We need 3,000 a year of the plate that closes a wheel motor's rotating drum, carries the inboard bearing on a fixed 15 mm axle, and keeps mop water out. The drum's mouth is the datum: it is 98 mm outside and 84 mm inside with six M3 threads on a 91 mm circle; a 15 × 32 × 9 bearing sits from 0.5 to 9.5 mm inside it, a 15 × 25 × 5 shaft seal lies from the mouth to 5 mm outside it, and a brake hub 62 mm across seats 5 mm outside the mouth on three M3 screws on a 50 mm circle. From 6.4 mm inside the mouth a circuit board leaves only a 44 mm hole, the bearing takes about 125 N, and the brake 3.2 N m.

This plate decides whether the drum runs true on the axle, so the spigot, bearing seat and seal seat are turned in one chucking from 6061 aluminium, then anodised.

The spigot is 83.95 mm and enters the drum by 3 mm. The flange is 97.5 mm across, just under the drum, so it never stands proud. A 40 mm boss carries the bearing with a 4 mm wall and passes the board's 44 mm hole with 2 mm all round.

The seal's 25 mm seat opens straight into the 32 mm bearing seat. The step between them is the bearing's stop, and 0.5 mm stays free between seal and bearing. The seal is pressed in from the brake side, and its rubber is up to 0.3 mm larger than the seat, so a sharp mouth could shave it. A chamfer there, 0.5 mm deep at 30° to the axis, opens the mouth to 25.6 mm and leaves 4.5 mm of seat to grip the seal.

The brake screws go into the 8 mm thick web outside the boss. At 25 mm radius, 3.2 N m is 128 N, or 43 N a screw. These holes go right through, so the screws are set in sealant. So is the joint between flange and drum: the spigot has 0.05 mm of play, and nothing else there keeps water out. A thin bead of neutral-curing silicone, which spares the motor's copper, goes on the 1.8 mm of flange between the spigot and the rim screws' holes, so it also stops water that comes in along those screws. They are tightened while it is wet, so that the flange still seats on metal. Whoever opens the drum has to clean the joint and lay a new bead.

The part in FreeCAD (millimetres):

```python
"""End plate. The brake hub seats at z = 0, the drum's mouth lies at z = 5, and z points into the drum."""

import math
import FreeCAD as App
import Part
from FreeCAD import Vector

CLEAR = {3: 3.4, 4: 4.5, 5: 5.5, 6: 6.6}  # clearance holes
TIGHT = 0.012
DRUM_D = 98
DRUM_BORE = 84
DRUM_Z = (5, 48)
PLATE_T, PLATE_SEAT_Z, PLATE_BOSS, RIM_PCD = 8, 5.5, (40, 14.5), 91
BEARING_6002 = (15, 32, 9)
WHEEL_SEAL_D = 25
SEAL_LEAD = 0.5  # depth of the chamfer at the mouth of the seal's seat, at 30 degrees to the axis
BRAKE_PCD = 50


def ring(d, count):
    return [(d / 2 * math.cos(a), d / 2 * math.sin(a)) for a in (math.radians(360 * k / count) for k in range(count))]


def turned(*profile):
    """A solid of revolution about z through (diameter, z) points."""
    points = [Vector(d / 2, 0, z) for d, z in profile]
    face = Part.Face(Part.makePolygon(points + points[:1]))
    return face.revolve(Vector(0, 0, 0), Vector(0, 0, 1), 360)


def drills(d, points, depth=(-6, 6)):
    """Round cutters along z."""
    return [Part.makeCylinder(d / 2, depth[1] - depth[0], Vector(x, y, depth[0])) for x, y in points]


def end_plate_profiles():
    (boss_d, boss_z), seat, spigot = PLATE_BOSS, BEARING_6002[1] - TIGHT, DRUM_BORE - 0.05
    outside = [(boss_d - 1, boss_z), (boss_d, boss_z - 0.5), (boss_d, PLATE_T), (spigot - 1, PLATE_T), (spigot, PLATE_T - 0.5), (spigot, DRUM_Z[0]), (DRUM_D - 0.5, DRUM_Z[0]), (DRUM_D - 0.5, 0)]
    inside = [(seat + 1, boss_z), (seat, boss_z - 0.5), (seat, PLATE_SEAT_Z), (WHEEL_SEAL_D, PLATE_SEAT_Z), (WHEEL_SEAL_D, SEAL_LEAD), (WHEEL_SEAL_D + 2 * SEAL_LEAD * math.tan(math.radians(30)), 0)]
    return outside, inside


# The flange's joint with the drum and the brake screws are set in sealant
outside, inside = end_plate_profiles()
plate = turned(*outside, *inside[::-1])
plate = plate.cut(drills(CLEAR[3], ring(RIM_PCD, 6)) + drills(3, ring(BRAKE_PCD, 3), depth=(-1, PLATE_T + 1)))

result = plate
Part.show(result)
```
